In a forklift's single-acting lift cylinder, this piece guides the 35 mm chromed rod where it leaves, keeps dirt out, and stops the piston at full stroke. It goes into a steel collar, 59 mm outside. From the collar's top face downward, the collar has an M48 x 1.5 thread for 28 mm, then a 46.4 mm bore that narrows in a cone to the barrel's 40 mm bore, which begins at 52 mm. The piston, 39 mm across, has to stop at 57 mm. At the relief setting of 180 bar it arrives with 22.6 kN. The space above the piston is vented, so there is no oil pressure to seal, only a 35 x 45 x 7 mm wiper to house. The mast's head comes down to 23 mm above the collar. Needed: 400 a year.

Cast iron runs well on a chromed rod, so the gland is its own bearing and needs no bush. It is turned from continuously cast bar, with nose, thread and rod guide in one chucking, which keeps them in line. The bore is 35.08 mm and guides the rod over 65 mm.

The 39.7 mm nose passes the cone and enters the barrel by 5 mm, so its end meets the piston at 57 mm. The thread is 20 mm long. At 22.6 kN its shear is about 22.6 kN / (π x 46.4 x 20 / 2 mm²) = 16 MPa. An undercut above it lets the 59 mm flange seat flat on the collar.

The flange is 15 mm high, which leaves 8 mm under the mast's head, and holds the wiper in a 45 mm seat, 7 mm deep. Two 4 mm holes in its top take a pin spanner.

The model, in build123d:

```python
"""Gland. z = 0 is the lower end of its nose, 57 mm below the collar's top face, and z points up."""

import math
from functools import cache
from build123d import *

CLEARANCE = 30
LEG_T = 50
BASE_TOP = CLEARANCE + LEG_T
STROKE = 1755  # the forks rise twice as far, from 90 to 3600
BORE = 40
ROD_D = 35
BASE_H = 210
BASE_SPIGOT = 8
PISTON_H = 80
PISTON_Z = BASE_TOP + BASE_H + BASE_SPIGOT
GLAND_Z = PISTON_Z + PISTON_H + STROKE
BARREL_TOP, COLLAR_D, COLLAR_SOCKET, COLLAR_H, GLAND_THREAD, GLAND_HEAD = 2138, 60, 15, 67, 48, 15
COLLAR_THREAD_Z = 39
COLLAR_Z = BARREL_TOP - COLLAR_SOCKET
CUT = Mode.SUBTRACT


def tan(degrees):
    return math.tan(math.radians(degrees))


def ring_of(radius, count, start=0, x=0):
    return [(x + radius * math.cos(a), radius * math.sin(a)) for a in (math.radians(start + 360 * k / count) for k in range(count))]


def revolved(*corners):
    """A body of revolution about z through (radius, z); a third number chamfers that corner."""
    with BuildPart() as body:
        with BuildSketch(Plane.XZ) as half:
            Polygon(*[c[:2] for c in corners], align=None)
            for c in corners:
                if len(c) > 2:
                    chamfer(half.vertices().sort_by_distance((c[0], c[1], 0))[0], c[2])
        revolve(axis=Axis.Z)
    return body.part


def blind_hole(d, depth):
    """The room of a drilled hole that runs down from z = 0."""
    return revolved((0, 0), (d / 2, 0), (d / 2, -depth), (0, -depth - d / 2 / tan(59)))


def cut_at(tool, places):
    with Locations(*places):
        add(tool, mode=CUT)


GLAND_NOSE, GLAND_SEAT = COLLAR_Z + COLLAR_THREAD_Z + 4 - GLAND_Z, COLLAR_Z + COLLAR_H - GLAND_Z
GLAND_PINS = ring_of(26, 2, 90)  # for a pin spanner


@cache
def make_gland():
    r, top, thread = ROD_D / 2 + 0.04, GLAND_SEAT + GLAND_HEAD, GLAND_THREAD / 2
    with BuildPart() as gland:
        add(revolved((r, 0, 0.5), (BORE / 2 - 0.15, 0, 0.5), (BORE / 2 - 0.15, GLAND_NOSE), (thread, GLAND_NOSE, 1), (thread, GLAND_SEAT - 4), (thread - 1.2, GLAND_SEAT - 4), (thread - 1.2, GLAND_SEAT),
                     (COLLAR_D / 2 - 0.5, GLAND_SEAT), (COLLAR_D / 2 - 0.5, top, 0.5), (22.5, top), (22.5, top - 7), (r, top - 7)))
        cut_at(blind_hole(4, 5), [(x, y, top) for x, y in GLAND_PINS])
    return gland.part


result = make_gland()
```
